Spray nozzles hang at set places along a drone's boom, a carbon tube of 20 mm outside diameter, and this piece holds one of them. The nozzle has a flange 12 mm along the tube and 26 mm across it, 4 mm thick, with two 3.4 mm holes 10 mm either side of the tube's axis. Its 8 mm hose leaves parallel to the tube, 7 mm below the flange's upper face, and must pass boom couplers 26 mm in diameter. The load is small, a nozzle of about 30 g and the pull of its hoses, but the nozzle must neither turn nor creep along the tube. It is wet with spray liquid all day. Yearly need: 1,600.

The carbon tube should not be drilled for so light a load, so the nozzle hangs from a slit ring. It is milled from 6061-T6, 12 mm wide like the flange, and anodised.

The bore is 20.05 mm with a 3 mm wall round it. A 1.2 mm slit runs through an ear on the far side from the nozzle, and one M3 screw across the ear closes the ring, so the nozzle can be placed and levelled before it is gripped.

The foot is 26 mm wide to match the flange, and its face lies 17 mm from the tube's axis. The hose then leaves at 24 mm, so a straight run passes the couplers with 7 mm to spare. Two blind M3 threads in the foot, 7 mm deep, end short of the bore, so the screws cannot touch the tube. Two screws also keep the hose ports in line with the boom.

CAD program (FreeCAD, mm):

```python
"""Nozzle clamp, drawn upside down: the tube's axis is x, and the foot, from which the nozzle hangs, faces up, to +z."""

import FreeCAD as App
import Part
from FreeCAD import Vector
import math

PITCH = {3: 0.5, 4: 0.7, 5: 0.8, 6: 1.0}
CLEAR = {3: 3.4, 4: 4.5, 5: 5.5, 6: 6.6}
SLIT = 1.2  # saw cut through the ear
SLIP = 0.05  # a clamp's bore over its tube
MOUTH = 0.3
RING_WALL, RING_W, RING_EAR_W, RING_EAR_H, RING_BLEND = 3, 12, 12, 11, 2.5
NOZZLE_FOOT = 17
NOZZLE_SCREWS = [(0, -10), (0, 10)]
NOZZLE_TAP = 7
TUBE_D = 20


def drill_depth(m, depth):
    """A blind thread is drilled three pitches deeper."""
    return depth + 3 * PITCH[m]


def tapped(m, depth):
    """The room of a blind tapped hole, from z = 0 down."""
    core, deep = m - PITCH[m], drill_depth(m, depth)
    tip = Part.makeCone(0, core / 2, 0.3 * core, Vector(0, 0, -deep - 0.3 * core))
    drilled = Part.makeCylinder(core / 2, deep - depth, Vector(0, 0, -deep))
    thread = Part.makeCylinder(m / 2, depth, Vector(0, 0, -depth))
    return thread.multiFuse([drilled, tip])


def mouths(piece, d):
    """The edges of a clamp's bore for a tube of that diameter."""
    return [e for e in piece.Edges
            if isinstance(e.Curve, Part.Circle) and abs(2 * e.Curve.Radius - d - SLIP) < 0.01]


def ring_face(d, foot):
    """The clamp's outline, with a foot as wide as the ring."""
    r, w, low = d / 2 + RING_WALL, RING_EAR_W / 2, -d / 2 - RING_EAR_H
    corner = 1.5

    # centre of the blend between ear and ring
    cy = w + RING_BLEND
    cz = -math.sqrt((r + RING_BLEND) ** 2 - cy ** 2)
    angle = math.atan2(cz, cy)
    turn = angle / 2 + math.pi  # halfway from the ring to the ear

    def at(y, z):
        return Vector(-RING_W / 2, y, z)

    def flank(side):
        """One side of the outline, from the foot down to the ear's end."""
        ring_mid = at(side * r * math.cos(angle / 2), r * math.sin(angle / 2))
        ring_end = at(side * r * math.cos(angle), r * math.sin(angle))
        blend_mid = at(side * (cy + RING_BLEND * math.cos(turn)), cz + RING_BLEND * math.sin(turn))
        corner_mid = at(side * (w - corner + corner * math.sqrt(0.5)), low + corner - corner * math.sqrt(0.5))
        return [
            Part.LineSegment(at(side * r, foot), at(side * r, 0)).toShape(),
            Part.Arc(at(side * r, 0), ring_mid, ring_end).toShape(),
            Part.Arc(ring_end, blend_mid, at(side * w, cz)).toShape(),
            Part.LineSegment(at(side * w, cz), at(side * w, low + corner)).toShape(),
            Part.Arc(at(side * w, low + corner), corner_mid, at(side * (w - corner), low)).toShape(),
        ]

    bottom = Part.LineSegment(at(w - corner, low), at(corner - w, low)).toShape()
    top = Part.LineSegment(at(-r, foot), at(r, foot)).toShape()
    return Part.Face(Part.Wire([*flank(1), bottom, *reversed(flank(-1)), top]))


def ring_clamp(d, foot):
    """A slit ring about x with a pinch ear below and a foot above."""
    clamp = ring_face(d, foot).extrude(Vector(RING_W, 0, 0))
    # drawn towards -x, the bore has its seam at the bottom, where the slit takes it away
    clamp = clamp.cut(Part.makeCylinder((d + SLIP) / 2, RING_W, Vector(RING_W / 2, 0, 0), Vector(-1, 0, 0)))
    clamp = clamp.makeChamfer(MOUTH, mouths(clamp, d))
    clamp = clamp.cut(Part.makeBox(RING_W, SLIT, 2 * d, Vector(-RING_W / 2, -SLIT / 2, -2 * d)))
    screw = Vector(0, 0, ring_screw_z(d))
    clamp = clamp.cut(Part.makeCylinder(CLEAR[3] / 2, RING_EAR_W / 2, screw, Vector(0, -1, 0)))
    clamp = clamp.cut(Part.makeCylinder(1.5, RING_EAR_W / 2, screw, Vector(0, 1, 0)))
    return clamp


def ring_screw_z(d):
    return -d / 2 - RING_EAR_H + 4


clamp = ring_clamp(TUBE_D, NOZZLE_FOOT)
for x, y in NOZZLE_SCREWS:
    clamp = clamp.cut(tapped(3, NOZZLE_TAP).translated(Vector(x, y, NOZZLE_FOOT)))

result = clamp
Part.show(result)
```
